This piece carries a servo motor on its machine and holds the front bearing. All depths run back from the mounting face.

The machine has a 114.3 mm pilot bore and four M12 bolts on a 200 mm circle, on the diagonals of a 180 mm square. The motor body begins at 20 mm. It has a 166 mm bore, sealed by an O-ring of 2 mm cord, and M8 threads on a 186 mm circle, 11.7 degrees anticlockwise of the diagonals, seen from the front; those screw heads must not touch the machine. A steel bearing ring, 93 mm outside with a groove round it, sits from 4.5 to 31 mm and must never come loose. A 65 x 8 mm shaft seal lies in front of it. Coil ends and their plastic walls reach forward to 21 mm, between radii of 49 and 77 mm.

The bearing pushes with 2,150 N across and 610 N along the axis. Coolant and oil splash it. We need 12,000 a year, and our pressure die-castings are porous in thick sections.

The corners under the M12 bolts are solid and 20 mm thick, too heavy for our pressure dies. I therefore choose gravity die-casting in A356, with 3 degrees of draft on the rim.

The steel ring is cast in, and metal fills its outer groove to lock it. A 102 mm boss surrounds its front 15 mm with 4.5 mm of aluminium, and ends at 19.5 mm, 1.5 mm short of the coil ends. Around the boss the casting is hollowed to within 5.5 mm of the mounting face, which clears the coil ends; eight ribs, 4.5 mm thick, tie the boss to the rim.

The rear spigot is 165.96 mm across and 9 mm long, with the O-ring groove in it. It is turned in the same chucking as the bearing seat, so the two run true. The pilot stands 4 mm high. Counterbores 8.5 mm deep sink the 8 mm high M8 heads below the mounting face.

CAD program (FreeCAD, mm):

```python
"""Front flange."""

import math
import FreeCAD as App
import Part
from FreeCAD import Vector

FRAME = 180
FLANGE_T, FLANGE_CORNER, FLANGE_DRAFT = 20, 19.3, 3
MOUNT_CIRCLE, MOUNT_HOLE = 200, 13.5  # standard 180 servo flange, for M12 bolts
PILOT_D, PILOT_H = 114.28, 4  # 114.3 h7
PILOT_STEPS, PILOT_BLEND = [(104, 2.5), (97, 1), (84, 2.5), (77, PILOT_H)], 1.2  # diameter of each step, height inside it; the last is rounded
PIN_CIRCLE, PIN_HOLE, PIN_FLOOR = 90, 3.2, 2  # three blind holes in the pilot's groove
TIE_CIRCLE, TIE_ANGLE = 186, 33.3
TIE_CLEAR, TIE_BORE, TIE_SINK = 9, 14.5, 8.5
FLANGE_WALL, FLANGE_ROOM_D, FLANGE_BOSS_D, FLANGE_BOSS_H = 5.5, 157, 102, 19.5
FLANGE_RIBS, FLANGE_RIB_T, FLANGE_RIB_H = 8, 4.5, 17
FLANGE_POCKET_D, FLANGE_POCKET_DEPTH = 11, 14
FRONT_BORE = 166
SPIGOT_L, SPIGOT_PLAY, SPIGOT_LEAD = 9, 0.04, (0.3, 0.5)  # its end centres it in the motor body's bore before the O-ring meets the ramp at that bore's mouth
CORD_GROOVE_W = 2.65
CORD_GROOVE_DEPTH = 1.55
CORD_LAND = 2.4
SEAL_AT = -3.5
SEAL_D = 65
SEAL_W = 8
FRONT_RING_AT = SEAL_AT + SEAL_W
FRONT_RING_D = 93
FRONT_RING_L = 26.5
LOCK_GROOVE_W = 3
LOCK_GROOVE_DEPTH = 1


def polar(radius, angle):
    return radius * math.cos(math.radians(angle)), radius * math.sin(math.radians(angle))


def lean(height, angle):
    return height * math.tan(math.radians(angle))


def outline(corners):
    """Closed wire through (point, corner radius); radius 0 leaves the corner sharp."""
    path = []
    for i, (point, radius) in enumerate(corners):
        if radius:
            back = (corners[i - 1][0] - point).normalize()
            ahead = (corners[(i + 1) % len(corners)][0] - point).normalize()
            half = back.getAngle(ahead) / 2
            inward = (back + ahead).normalize()
            reach = radius / math.tan(half)
            path.append((point + back * reach, point + inward * (radius / math.sin(half) - radius), point + ahead * reach))
        else:
            path.append((point, None, point))
    edges = []
    for i, (start, middle, end) in enumerate(path):
        edges.append(Part.LineSegment(path[i - 1][2], start).toShape())
        if middle is not None:
            edges.append(Part.Arc(start, middle, end).toShape())
    return Part.Wire(edges)


def turned(points):
    """Round piece from its half section, given as (radius, z) or (radius, z, corner radius)."""
    wire = outline([(Vector(p[0], 0, p[1]), p[2] if len(p) == 3 else 0) for p in points])
    return Part.Face(wire).revolve(Vector(0, 0, 0), Vector(0, 0, 1), 360)


def rectangle(x0, x1, y0, y1, z, corner=0):
    return outline([(Vector(x, y, z), corner) for x, y in [(x0, y0), (x1, y0), (x1, y1), (x0, y1)]])


TIES = [polar(TIE_CIRCLE / 2, TIE_ANGLE + 90 * k) for k in range(4)]
VOIDS = [(-x, y) for x, y in TIES]
MOUNTS = [polar(MOUNT_CIRCLE / 2, 45 + 90 * k) for k in range(4)]
PINS = [polar(PIN_CIRCLE / 2, 90 + 120 * k) for k in range(3)]


def spigot_outside(bore, root, way):
    """Outside of a spigot from its root to its end, with O-ring groove and lead-in."""
    r, floor = (bore - SPIGOT_PLAY) / 2, bore / 2 - CORD_GROOVE_DEPTH
    steps = [(r, 0), (r, CORD_LAND), (floor, CORD_LAND), (floor, CORD_LAND + CORD_GROOVE_W), (r, CORD_LAND + CORD_GROOVE_W), (r, SPIGOT_L - SPIGOT_LEAD[1]), (r - SPIGOT_LEAD[0], SPIGOT_L)]
    return [(radius, root + way * z) for radius, z in steps]


def front_ring_outside():
    r, lock = FRONT_RING_D / 2, 6
    return [(r, 0), (r, lock), (r - LOCK_GROOVE_DEPTH, lock), (r - LOCK_GROOVE_DEPTH, lock + LOCK_GROOVE_W), (r, lock + LOCK_GROOVE_W), (r, FRONT_RING_L)]


def pilot_face():
    """The stepped face of the pilot, from its rim inward."""
    points, height = [], PILOT_H
    for diameter, inside in PILOT_STEPS:
        points += [(diameter / 2 + 0.15, -height), (diameter / 2 - 0.15, -inside)]
        height = inside
    return [*points[:-1], (*points[-1], PILOT_BLEND)]


def flange_room():
    """Room for the front end turns, round the bearing boss and between its ribs."""
    wall, boss, top = FLANGE_ROOM_D / 2, FLANGE_BOSS_D / 2, FLANGE_T + SPIGOT_L
    room = turned([(wall + lean(2, 2.5), top + 2), (wall - lean(top - FLANGE_WALL, 2.5), FLANGE_WALL, 3), (boss + 0.7, FLANGE_WALL, 3), (boss, FLANGE_BOSS_H, 1), (0, FLANGE_BOSS_H), (0, top + 2)])

    inner, outer, half = boss - 2, wall + 2, FLANGE_RIB_T / 2
    draft = lean(FLANGE_RIB_H - FLANGE_WALL + 1, 3)
    rib = Part.makeLoft([
        rectangle(inner, outer, -half, half, FLANGE_WALL - 1),
        rectangle(inner + draft, outer - draft, -half + draft, half - draft, FLANGE_RIB_H),
    ], True, True)
    pitch = 360 / FLANGE_RIBS
    room = room.cut([rib.rotated(Vector(0, 0, 0), Vector(0, 0, 1), pitch * (k + 0.5)) for k in range(FLANGE_RIBS)])

    # where the ribs meet the floor, wall and boss; the long edges on top of the ribs stay sharp
    roots = []
    for e in room.Edges:
        c = e.CenterOfMass
        at_rib = math.hypot(c.x, c.y) > boss / 2 and abs(math.degrees(math.atan2(c.y, c.x)) % pitch - pitch / 2) < 4
        rib_top = abs(c.z - FLANGE_RIB_H) < 0.01 and e.Length > FLANGE_RIB_T
        if at_rib and not rib_top:
            roots.append(e)
    return room.makeFillet(1.5, roots)


def flange_blank():
    """Plate, room, boss and ribs of the front flange."""
    top = FLANGE_T + SPIGOT_L
    half, draft = FRAME / 2, lean(FLANGE_T, FLANGE_DRAFT)
    low = half - draft
    plate = Part.makeLoft([
        rectangle(-low, low, -low, low, 0, FLANGE_CORNER - draft),
        rectangle(-half, half, -half, half, FLANGE_T, FLANGE_CORNER),
    ], True, True)
    pilot = turned([(0, 0), (PILOT_D / 2, 0), (PILOT_D / 2, 0.5 - PILOT_H), (PILOT_D / 2 - 0.5, -PILOT_H), *pilot_face(), (0, -PILOT_H)])
    spigot = turned([(0, FLANGE_T), *spigot_outside(FRONT_BORE, FLANGE_T, 1), (0, top)])
    blank = plate.fuse(pilot).fuse(spigot).removeSplitter()
    blank = blank.cut(flange_room())

    r = FLANGE_POCKET_D / 2
    blank = blank.cut([Part.makeCone(r - lean(FLANGE_POCKET_DEPTH, 3), r, FLANGE_POCKET_DEPTH, Vector(x, y, FLANGE_T - FLANGE_POCKET_DEPTH)) for x, y in VOIDS])
    # the seat ring lies in the casting
    blank = blank.cut(turned([(0, FRONT_RING_AT), *[(r, z + FRONT_RING_AT) for r, z in front_ring_outside()], (0, FRONT_RING_AT + FRONT_RING_L)]))
    r = (PIN_HOLE + 0.2) / 2
    return blank.cut([Part.makeCone(r, r - lean(PIN_FLOOR + 2, 3), PIN_FLOOR + 2, Vector(x, y, -2)) for x, y in PINS])


flange = flange_blank()
flange = flange.cut(turned([(0, -PILOT_H), (SEAL_D / 2 + 0.7, -PILOT_H), (SEAL_D / 2, 1.5 - PILOT_H), (SEAL_D / 2, FRONT_RING_AT), (0, FRONT_RING_AT)]))
flange = flange.cut([Part.makeCylinder(MOUNT_HOLE / 2, FLANGE_T, Vector(x, y, 0)) for x, y in MOUNTS])
flange = flange.cut([Part.makeCylinder(TIE_CLEAR / 2, FLANGE_T, Vector(x, y, 0)) for x, y in TIES])
flange = flange.cut([Part.makeCylinder(TIE_BORE / 2, TIE_SINK, Vector(x, y, 0)) for x, y in TIES])

result = flange.removeSplitter()
Part.show(result)
```
